This is the back half of a handheld fibre-optic meter. Sizes in mm: x from the centre line, y from the lower end of the meter in its bumpers, 3 below this shell's own end, z from the parting, negative backwards.
- Front half: 69 wide at y 10, 80 at y 96, 79 at y 163; inner rebate 1.0 wide, 1.7 deep. Bosses for 2.6 screws end at z 10, at (±24, 17) and (±30.7, 151.5).
- Three AA cells, 15 apart, loaded from behind; end contacts 0.4 thick.
- Door 49 x 64.5 x 1.5 from y 32.5; tongues 8 wide at x ±17; latch 18 wide, catching at y 103.4.
- Stand 61.4 wide, 4 thick, opening 80°; 4.5 pivots at y 136, z -18, out to x ±34.8. Its heels reach 9 past the pivots, with a sprung pawl beside each at x ±20.2; a nub on each side at y 38 holds it shut.
- Port plate rim 64 x 29 x 1.85 from y 158.8, loaded 68 N either way.
- A strap point each side, 100 N.
- Fibre tray above z 0.3.
- Circuit board with its back at z 11.8, to be propped behind the keys at (0, 68.15).
- A rubber bumper over each end. Barbed ribs 20 long in their wings snap in at the parting, at y 56 (lower) and 130 (upper). The upper one has a horn on each side of the ports, to be stiffened from within.
- 20,000 yearly.

At 20,000 a year an ABS moulding pays for its tool, and every recess opens along one pull to keep that tool simple. The outer walls are 2 mm. A tongue 0.9 x 1.5 enters the front half's rebate.

The stand lies in a blind recess 4 deep, so the back stays almost closed behind it. Pockets at its upper end take the heels and stop them at 80°. Slots let the pivots in from outside, and their ends rest behind the back wall.

The cell bay is 14.8 deep for 14.3 cells, and its floor ends at z -0.1, clear of the tray. T slots hold the contacts. A cell put in backwards still makes contact and is driven by the other two, so it can leak or burst. Only marks guard against this: + and - are sunk 0.3 into the bay's floor toward the ends of each cell, + at the upper end for the outer cells, at the lower end for the middle one. They lie 17 from the bay's middle, where the springs don't hide them, and leave 1.3 of the floor under them.

Screw towers rise to z 10 with the heads seated at z 8, so 10 mm screws are enough. The 3 mm strap lugs spread into the upper corners, and webs tie these to the towers. Four ribs back the port plate.

CAD program (CadQuery, mm):

```python
"""Rear shell."""

from math import radians, tan
import cadquery as cq

HALF, WALL, DRAFT, RIB, RIB_DRAFT = 22, 2, 1.5, 1.2, 0.6  # depth of each shell
INNER = HALF - WALL
SIDE = [(34.6, 10), (40.2, 96), (39.5, 163)]  # arc of each side, bottom to top
BOTTOM, TOP, CORNER_R, EDGE_R = 3, SIDE[2][1], 8, 6
LIP_W, LIP_H, PLAY = 0.9, 1.5, 0.1  # tongue and rebate at the parting
HORN, HORN_H = [(34, 158), (39.1, 155), (38.7, 182), (35.7, 182)], 12  # blades that stiffen the horns and spread into the case's corners
LUG, LUG_ROOT = [(43.6, 163), (47.8, 166.8), (49.5, 172), (47.6, 176.6), (42.5, 178.5), (38, 178.5)], (38, 152)
LUG_T, LUG_HOLE_AT, LUG_HOLE = 3, (45.7, 172.2), (1.4, 1.85)  # strap lugs
CASE_SCREWS = [(s * x, y) for x, y in ((24, 17), (30.7, 151.5)) for s in (-1, 1)]  # under the bumpers
TOWER_TOP = 10
TOWER_D = 9.2
TOWER_BORE = 6.4
CASE_CLEAR = 2.9
WING_KEY, WING_KEY_L, WING_KEY_Y = [(0.5, 1.5), (-1, 1.5), (-1, 2.3), (-2, 1.3)], 20, (130, 56)  # half section of the barbed rib inside each wing
KEYS_Y = 68.15
BOARD_T = 1.6
BOARD_FRONT = 13.4
BOARD_BACK = BOARD_FRONT - BOARD_T
BACKING, BACKING_D = (0, KEYS_Y), 3
PORT_Y = 160.3
SC_FLANGE_T = 3
PLATE_Y = PORT_Y - SC_FLANGE_T / 2
WELL = (56, 20, 3)
PLATE_RIM = (64, 29, 2)
PLATE_RIBS = (-22, -8, 8, 22)
PLATE_RIB_L = 8
RECESS_W, RECESS_ENDS, STAND_T, GAP, RUN = 62, (26.5, 146.2), 4, 0.3, 0.15
FLOOR = STAND_T - HALF
HINGE_Y = 136
PIVOT_D = 4.5
PIVOT_L = 4.1
STAND_OPEN = 80
STAND_R = 6
PAWL_X = 20.2
POCKET_W, POCKET_R = RECESS_W / 2 - PAWL_X + GAP, 10.2  # the blind pocket in which a heel and a pawl swing
DETENT, DETENT_Z = [(-0.5, 4.7), (1.2, 6), (1.2, 6.5), (-0.5, 9.2)], (3.5, 6.5)  # a rib on its wall: x from the pawl, y from the hinge; foot and top of its lead-in
NUB_Y = 38
NUB_L = 3
NUB_SEAT = [(-0.15, -2.7), (0.85, -1.5), (0.9, 2.5), (-0.2, 2.5)]  # dimple for a nub of the stand: x from the side wall of the recess, z from its floor
SCOOP, SCOOP_H = (20, 16, 30.5), 11  # lets a fingertip under the foot
CELL_L = 50.3
CELL_PITCH = 15
BAY_Y = 66.3
BAY_W = 45.6
BAY_FLOOR = -1.7
BAY_WALL = 1.6
DIVIDER_H = 5
MARK_L, MARK_W, MARK_H, MARK_Y = 5, 1, 0.3, 17  # + and - in the bay's floor: length, width and depth of a stroke, and distance from the bay's middle
SPRING_L = 5.5
CONTACT_W = 13
CONTACT_T = 0.4
TAIL = (3.4, 1.6)
CONTACT_LIP = 1.2
CONTACT_EDGE = 1
DIMPLE_H = 1
BAY_L = CELL_L + SPRING_L + DIMPLE_H + 2 * CONTACT_T
BRIDGE_X, END_X = -CELL_PITCH / 2, CELL_PITCH
DOOR_W = 49
DOOR_ENDS = (32.5, 97)
DOOR_T = 1.5
TONGUES = (-17, 17)
TONGUE_W = 8
TONGUE_SLOT = 3.4
LATCH_W = 18
LATCH_EDGE = 103.4


def level(z):
    return cq.Workplane("XY", origin=(0, 0, z))


def above(body, z):
    """The part of a body above height z."""
    return body.intersect(level(z).rect(200, 400).extrude(HALF))


def posts(places, d, z0, z1, draft=1):
    """Round posts of diameter d at z0, drafted toward z1."""
    post = cq.Solid.makeCone(d / 2, d / 2 - (z1 - z0) * tan(radians(draft)), z1 - z0)
    return level(z0).pushPoints(places).eachpoint(lambda loc: post.moved(loc))


def outline(inset=0):
    """A symmetric outline with arced sides, an arced bottom and a straight top."""
    (x0, y0), (xm, ym), (x1, y1) = SIDE
    wire = (
        cq.Workplane()
        .moveTo(x0, y0)
        .threePointArc((xm, ym), (x1, y1))
        .lineTo(-x1, y1)
        .threePointArc((-xm, ym), (-x0, y0))
        .threePointArc((0, BOTTOM), (x0, y0))
        .close()
        .val()
    )
    plan = cq.Workplane().add(wire.fillet2D(CORNER_R, wire.Vertices())).toPending()
    return plan.offset2D(-inset) if inset else plan


def case(inset=0):
    """The rear half of the case, solid."""
    return outline(inset).extrude(inset - HALF, taper=DRAFT).faces("<Z").edges().fillet(EDGE_R - inset)


def horn_blades():
    plan = cq.Sketch().polygon(HORN + HORN[:1]).vertices().fillet(1)
    return cq.Workplane().placeSketch(plan).extrude(-HORN_H, taper=DRAFT).mirror("YZ", union=True)


def lugs():
    return (
        level(-LUG_T)
        .moveTo(*LUG[-1])
        .lineTo(*LUG_ROOT)
        .lineTo(*LUG[0])
        .spline(LUG[1:-1], tangents=[(5.6, 3.5), (-1, 0)], includeCurrent=True)
        .close()
        .extrude(LUG_T)
        .mirror("YZ", union=True)
    )


def wing_slots(y):
    """The slots at the shells' parting into which the barbed ribs of a bumper's two wings snap."""
    side = cq.Edge.makeThreePointArc(*[cq.Vector(*p) for p in SIDE])
    along = (y - SIDE[0][1]) / side.Length()
    tangent = side.tangentAt(along)
    length = WING_KEY_L + 2 * GAP
    (_, neck), _, (back, barb), _ = WING_KEY
    half = [(WALL, neck), (back, neck), (back, barb + PLAY), (-2 * WALL, barb + PLAY)]
    start = cq.Plane(
        origin=side.positionAt(along) + tangent * (length / 2),
        xDir=tangent.cross(cq.Vector(0, 0, 1)),
        normal=tangent * -1,
    )
    return (
        cq.Workplane(start)
        .polyline(half + [(x, -z) for x, z in half[::-1]])
        .close()
        .extrude(length)
        .mirror("YZ", union=True)
    )


def bare_shell():
    """The wall, the horn blades, and the notch and ribs that hold the port plate."""
    well = cq.Sketch().rect(WELL[0], WELL[1]).vertices().fillet(WELL[2])
    ribs = (
        level(-HALF - 1)
        .pushPoints([(x, TOP - WALL / 2 - PLATE_RIB_L / 2) for x in PLATE_RIBS])
        .rect(RIB + 0.4, PLATE_RIB_L)
        .extrude(HALF - WELL[1] / 2, taper=RIB_DRAFT)
        .intersect(case(WALL / 2))
        .cut(
            cq.Workplane(origin=(0, PLATE_Y, 0)).box(
                PLATE_RIM[0], PLATE_RIB_L, PLATE_RIM[1] + 2 * PLAY, centered=(True, False, True)
            )
        )
    )
    return (
        case()
        .union(horn_blades())
        .cut(case(WALL))
        .cut(cq.Workplane("XZ", origin=(0, TOP, 0)).placeSketch(well).extrude(2 * WALL))
        .union(ribs)
    )


def lip(inset, height):
    """The ring along the parting, from inset to the inside of the wall, broken at the ports."""
    return (
        outline(inset)
        .extrude(height)
        .cut(outline(WALL).extrude(height))
        .cut(cq.Workplane(origin=(0, TOP, 0)).rect(WELL[0] + 2 * WALL, 4 * WALL).extrude(height))
    )


def panel(width, y0, y1, z, r=0, x=0):
    """A rectangle centred on x, at height z."""
    plan = cq.Sketch().rect(width, y1 - y0)
    if r:
        plan = plan.vertices().fillet(r)
    return cq.Workplane("XY", origin=(x, (y0 + y1) / 2, z)).placeSketch(plan)


def stand_recess(z, inset=0, top=RECESS_ENDS[1]):
    y0 = RECESS_ENDS[0] + inset
    plan = cq.Sketch().rect(RECESS_W - 2 * inset, top - y0).vertices("<Y").fillet(STAND_R - inset)
    return cq.Workplane("XY", origin=(0, (y0 + top) / 2, z)).placeSketch(plan).extrude(STAND_T, taper=1)


def scoop(grow=0):
    return (
        panel(SCOOP[0] + 2 * grow, SCOOP[1] - grow, SCOOP[2] + grow, -HALF, 5 + grow)
        .extrude(SCOOP_H + grow, taper=DRAFT)
        .faces(">Z")
        .edges()
        .fillet(3 + grow)
    )


def pivot(x, r, length):
    """A cylinder along the hinge, centred on x."""
    return cq.Workplane().cylinder(length, r).rotate((0, 0, 0), (0, 1, 0), 90).translate((x, HINGE_Y, FLOOR))


def heel_pockets(grow=0):
    """Each heel stops on the lower wall of its pocket, the knuckle lies in a cradle, and the pivot passes through a slot in the side wall."""
    seat, lean = PIVOT_D / 2 + RUN, POCKET_R / tan(radians(STAND_OPEN))
    x, w = (RECESS_W - POCKET_W) / 2, POCKET_W + 2 * grow
    foot, head = POCKET_R + 2 * grow, POCKET_R - lean + 1.8 * grow - PLAY
    pockets = (
        level(FLOOR)
        .moveTo(x, HINGE_Y - grow + foot / 2)
        .rect(w, foot)
        .workplane(offset=POCKET_R + grow)
        .moveTo(x, HINGE_Y + lean - 0.8 * grow + head / 2)
        .rect(w - 2 * PLAY, head)
        .loft()
    )
    middle = x + (WALL - grow) / 2
    pockets = pockets.union(pivot(middle, seat + grow, w + WALL - grow))
    if not grow:
        slot = cq.Workplane(origin=(middle, HINGE_Y, FLOOR - STAND_T)).box(
            w + WALL, 2 * seat, STAND_T, centered=(True, True, False)
        )
        pockets = pockets.union(slot)
    return pockets.mirror("YZ", union=True)


def detent_ribs():
    sections = [
        cq.Wire.makePolygon(
            [cq.Vector(PAWL_X + shift + x, HINGE_Y + y, FLOOR + z) for x, y in DETENT], close=True
        )
        for z, shift in zip((*DETENT_Z, POCKET_R + GAP), (-1.6, 0, PLAY))
    ]
    return cq.Workplane(obj=cq.Solid.makeLoft(sections, True)).mirror("YZ", union=True)


def corner_webs():
    """They tie the corners that carry the horns and lugs to the upper towers."""
    return (
        level(-HALF)
        .center(*CASE_SCREWS[-1])
        .polarArray(TOWER_D - 1, 0, 65, 2)
        .rect(TOWER_D, WALL)
        .extrude(HALF - GAP, taper=RIB_DRAFT)
        .intersect(case(WALL / 2))
        .mirror("YZ", union=True)
    )


def nub_seats():
    """A dimple in each side wall of the recess takes a nub; a slot 1 wide lets the core reach it."""
    return (
        cq.Workplane("XZ", origin=(RECESS_W / 2, NUB_Y + NUB_L / 2 + GAP, FLOOR))
        .polyline(NUB_SEAT)
        .close()
        .extrude(NUB_L + 2 * GAP)
        .mirror("YZ", union=True)
    )


def make_rear_shell():
    ledge, (door0, door1) = FLOOR + DOOR_T, DOOR_ENDS
    shell = bare_shell().union(lugs().cut(case(WALL))).union(lip(WALL - LIP_W, LIP_H))
    for y in WING_KEY_Y:
        shell = shell.cut(wing_slots(y))
    shell = shell.cut(
        level(-LUG_T)
        .pushPoints([(s * LUG_HOLE_AT[0], LUG_HOLE_AT[1]) for s in (-1, 1)])
        .ellipse(*LUG_HOLE)
        .extrude(LUG_T)
    )

    # inside: backs of the recess, its pockets, the scoop, the door's seat and the bay; towers and a post behind the keys
    shell = (
        shell.union(stand_recess(-INNER, -WALL, RECESS_ENDS[1] + WALL))
        .union(panel(DOOR_W + 2 * WALL, door0 - WALL, door1 + 1, FLOOR + WALL).extrude(DOOR_T))
        .union(
            panel(
                BAY_W + 2 * BAY_WALL,
                BAY_Y - BAY_L / 2 - BAY_WALL,
                BAY_Y + BAY_L / 2 + BAY_WALL,
                ledge + WALL,
                2,
            ).extrude(BAY_FLOOR + BAY_WALL - ledge - WALL, taper=RIB_DRAFT)
        )
        .union(above(heel_pockets(WALL), FLOOR))
        .union(above(scoop(WALL), -INNER))
    )
    for s in (-1, 1):  # cheeks close the ends of the latch's U
        cheek = panel(
            BAY_WALL, door1 - 1, LATCH_EDGE + WALL, FLOOR + WALL, x=s * (LATCH_W / 2 + GAP + BAY_WALL / 2)
        )
        shell = shell.union(cheek.extrude(BAY_FLOOR - FLOOR - WALL, taper=RIB_DRAFT))
    shell = (
        shell.union(corner_webs())
        .union(posts(CASE_SCREWS, TOWER_D, -INNER - 0.5, TOWER_TOP))
        .union(posts([BACKING], BACKING_D, BAY_FLOOR + BAY_WALL, BOARD_BACK))
        .cut(posts(CASE_SCREWS, TOWER_BORE, -HALF, TOWER_TOP - WALL))
        .cut(level(TOWER_TOP - 2 * WALL).pushPoints(CASE_SCREWS).circle(CASE_CLEAR / 2).extrude(2 * WALL))
    )

    # outside: the stand's blind recess with its pockets, dimples and scoop; the pivots' ends lie in grooves behind the back wall
    shell = (
        shell.cut(stand_recess(-HALF))
        .cut(heel_pockets())
        .cut(scoop())
        .cut(nub_seats())
        .union(detent_ribs())
    )
    for s in (-1, 1):
        shell = shell.cut(pivot(s * (RECESS_W + WALL + PIVOT_L) / 2, PIVOT_D / 2 + RUN, PIVOT_L - WALL))

    # the door's seat, with openings for its tongues and its latch
    shell = shell.cut(panel(DOOR_W + 4 * PLAY, door0 - PLAY, door1 + 2 * PLAY, FLOOR, 1).extrude(DOOR_T))
    for x in TONGUES:
        shell = shell.cut(
            panel(TONGUE_W + 2 * GAP, door0 - PLAY, door0 + TONGUE_SLOT, ledge, x=x).extrude(WALL)
        ).cut(panel(TONGUE_W + 2 * GAP, door0 - 3, door0, FLOOR + WALL, x=x).extrude(WALL))
    shell = shell.cut(panel(LATCH_W + 2 * GAP, door1 - GAP, LATCH_EDGE, FLOOR).extrude(2 * WALL))

    # the bay, with a T slot for each contact and dividers between the cells
    inside = BAY_L / 2 - CONTACT_T - CONTACT_LIP
    depth = BAY_FLOOR - ledge
    shell = shell.cut(panel(BAY_W, BAY_Y - inside, BAY_Y + inside, ledge).extrude(depth, taper=RIB_DRAFT))
    lean = depth * tan(radians(RIB_DRAFT))
    end = BAY_Y + BAY_L / 2
    slots = []
    for x, w in ((BRIDGE_X, CONTACT_W + CELL_PITCH), (END_X, CONTACT_W)):
        for across, deep in ((w + 3 * RUN, CONTACT_T + PLAY / 2), (w - 2 * CONTACT_EDGE, 2 * CONTACT_LIP)):
            slots.append(
                panel(across, end - deep - lean, end + lean, ledge, x=x).extrude(depth, taper=RIB_DRAFT)
            )
    for y, z in ((-CONTACT_LIP, 0), (0, -WALL)):  # a notch bares the tail of the end contact for its lead
        slots.append(
            panel(TAIL[0] + 4 * GAP, end + y, end + BAY_WALL + GAP, BAY_FLOOR + z, x=END_X).extrude(BAY_WALL - z)
        )
    for turn in (0, 180):
        for slot in slots:
            shell = shell.cut(slot.rotate((0, BAY_Y, 0), (0, BAY_Y, 1), turn))
    dividers = (
        level(BAY_FLOOR)
        .pushPoints([(-CELL_PITCH / 2, BAY_Y), (CELL_PITCH / 2, BAY_Y)])
        .rect(RIB, CELL_L * 0.6)
        .extrude(-DIVIDER_H, taper=RIB_DRAFT)
    )
    # a bar toward each end of each cell, and an upright that makes a + of it where the cell's pip goes
    bars = (
        level(BAY_FLOOR)
        .pushPoints([(x, BAY_Y + s * MARK_Y) for x in (-CELL_PITCH, 0, CELL_PITCH) for s in (-1, 1)])
        .rect(MARK_L, MARK_W)
        .extrude(MARK_H)
    )
    uprights = (
        level(BAY_FLOOR)
        .pushPoints([(x, BAY_Y + s * MARK_Y) for x, s in ((-CELL_PITCH, 1), (0, -1), (CELL_PITCH, 1))])
        .rect(MARK_W, MARK_L)
        .extrude(MARK_H)
    )
    return shell.union(dividers).cut(bars).cut(uprights)


result = make_rear_shell()
```
